You're designing the rotating housing of a drone's outrunner motor. Heights are from the motor's mounting face, radii from the shaft.

It holds a magnet ring 110 mm across at heights 20 to 55, and two bearings 17 × 35 × 10 mm at 20 to 30 and 58 to 68. The fixed base reaches radius 54 up to height 10. The stator's sleeve has a bore of radius 31, and the windings end at height 61, out to radius 49.

Two M8 blade studs stand 42 mm either side of the shaft, seated at height 76. A fan cover fills heights 68 to 76, except within 8.5 mm of each stud. Each blade pulls outward with 3.2 kN, 11 mm above the seat; a plate over the studs shares this. Peak torque is 15 N m, top speed in flight 1,750 rpm. Four M5 screws on a 38 mm square below must be reachable with a key. Air must pass through. 16,000 a year.

A cup for the magnets, a hub for the bearings and a spoked deck between them make one casting. A380 suits thin walls, and 16,000 a year pays for the die.

The deck is 4 mm thick at heights 64 to 68, which leaves 3 mm over the windings. Six windows open it for air. Turned into line, they also let a key down to the four screws. The studs stand on spokes, so the blades' pulls meet across the hub. Bosses 17 mm across raise their seats to height 76 and, with the deck, give 12 mm of M8 thread.

As cast, the bell wouldn't run true. The magnet bore and bearing seats are therefore turned, the seats to 34.98 mm for a press fit. A band outside the mouth is turned in the same set-up as the lower seat, and the second set-up grips that band to bore the upper one. The mouth ends at height 14, 4 mm clear of the base's rim.

The model, in FreeCAD:

```python
"""Motor bell."""

import math

import FreeCAD as App
import Part
from FreeCAD import Vector

STOCK = 0.6  # left on cast faces that are machined
MAGNET_R = 55
MAGNET_Z = 20
MAGNET_L = 35
BELL_R, BELL_MOUTH, BELL_DECK, BELL_TOP, BELL_BAND = 59.5, 14, 64, 68, (59, 14)  # the band is turned with the lower bearing's seat
BEARING_OD = 35
BEARING_W = 10
BEARING_Z = (20, 58)
BEARING_SEAT = BEARING_OD - 0.02  # N7
COOLER_TOP = 76
STUD_R = 42
STUD_THREAD = 8


def turned(profile):
    """Revolves a profile of radii and heights about the Z axis."""
    points = [Vector(r, 0, z) for r, z in profile]
    face = Part.Face(Part.makePolygon(points + points[:1]))
    return face.revolve(Vector(0, 0, 0), Vector(0, 0, 1), 360)


def rounded(centres, radius, z):
    """Draws a closed outline around its corners' centres, given counterclockwise."""
    points = [Vector(x, y, z) for x, y in centres]
    count = len(points)
    normals = []
    for i in range(count):
        along = points[(i + 1) % count] - points[i]
        normals.append(Vector(along.y, -along.x, 0).normalize())
    edges = []
    for i in range(count):
        a, b = points[i], points[(i + 1) % count]
        n, following = normals[i], normals[(i + 1) % count]
        middle = (n + following).normalize()
        start, end = b + n * radius, b + following * radius
        edges.append(Part.LineSegment(a + n * radius, start).toShape())
        edges.append(Part.Arc(start, b + middle * radius, end).toShape())
    return Part.Wire(edges)


def make_window():
    """A window with corners of radius 4, narrowing upwards by 3 degrees."""
    radius = 4
    inner, outer = 23.5, 46
    slope = (16 - 6.5) / (outer - inner)
    inset = radius * math.hypot(1, slope)
    x0 = 6.5 + slope * radius - inset
    x1 = 16 - slope * radius - inset
    y0, y1 = inner + radius, outer - radius
    centres = [(-x0, y0), (x0, y0), (x1, y1), (-x1, y1)]
    narrowing = (BELL_TOP - BELL_DECK) * math.tan(math.radians(3))
    return Part.makeLoft([rounded(centres, radius, BELL_DECK), rounded(centres, radius - narrowing, BELL_TOP)], True, True)


STUDS = [(-STUD_R, 0), (STUD_R, 0)]


def motor_bell_skin():
    bell = turned([(0, BELL_MOUTH), (BELL_R, BELL_MOUTH), (BELL_R - 0.9, BELL_TOP - 1.5), (BELL_R - 2.4, BELL_TOP), (0, BELL_TOP)])
    height = COOLER_TOP - BELL_TOP
    top_r = 17 / 2 - height * math.tan(math.radians(2))
    bosses = [Part.makeCone(17 / 2, top_r, height, Vector(x, y, BELL_TOP)) for x, y in STUDS]
    return bell.multiFuse(bosses).removeSplitter()


def motor_bell_blank():
    seat = BEARING_Z[0] + BEARING_W - STOCK
    bell = motor_bell_skin()
    bell = bell.cut(turned([
        (0, BELL_MOUTH), (MAGNET_R - 0.4, BELL_MOUTH), (MAGNET_R - 1.3, BELL_DECK - 1.5), (MAGNET_R - 2.8, BELL_DECK),
        (23, BELL_DECK), (21.5, BELL_DECK - 1.5), (20.7, BEARING_Z[0]),
        (15.6, BEARING_Z[0]), (15.6, seat), (15, BELL_TOP), (0, BELL_TOP)]))
    # windows between the spokes, which carry the studs
    window = make_window()
    for i in range(6):
        bell = bell.cut(window.rotated(Vector(0, 0, 0), Vector(0, 0, 1), 60 * i))
    return bell


def make_motor_bell():
    r, low, high = BEARING_SEAT / 2, BEARING_Z[0], BEARING_Z[1]
    bell = motor_bell_blank()
    bell = bell.cut(turned([(45, BELL_MOUTH - 1), (MAGNET_R + 1.8, BELL_MOUTH - 1), (MAGNET_R, BELL_MOUTH + 0.8), (MAGNET_R, MAGNET_Z + MAGNET_L), (45, MAGNET_Z + MAGNET_L)]))
    bell = bell.cut(turned([(0, low - 1), (r + 1.6, low - 1), (r, low + 0.6), (r, low + BEARING_W), (0, low + BEARING_W)]))
    bell = bell.cut(turned([(0, BELL_TOP + 1), (r + 1.6, BELL_TOP + 1), (r, BELL_TOP - 0.6), (r, high), (0, high)]))
    band, width = BELL_BAND
    bell = bell.cut(turned([(band, BELL_MOUTH - 1), (BELL_R + 1, BELL_MOUTH - 1), (BELL_R + 1, BELL_MOUTH + width + 1.5), (band, BELL_MOUTH + width)]))
    # threads at their major diameter, through the deck
    for x, y in STUDS:
        bell = bell.cut(Part.makeCylinder(STUD_THREAD / 2, COOLER_TOP - BELL_DECK + 2, Vector(x, y, BELL_DECK - 1)))
    return bell.removeSplitter()


result = make_motor_bell()
Part.show(result)
```
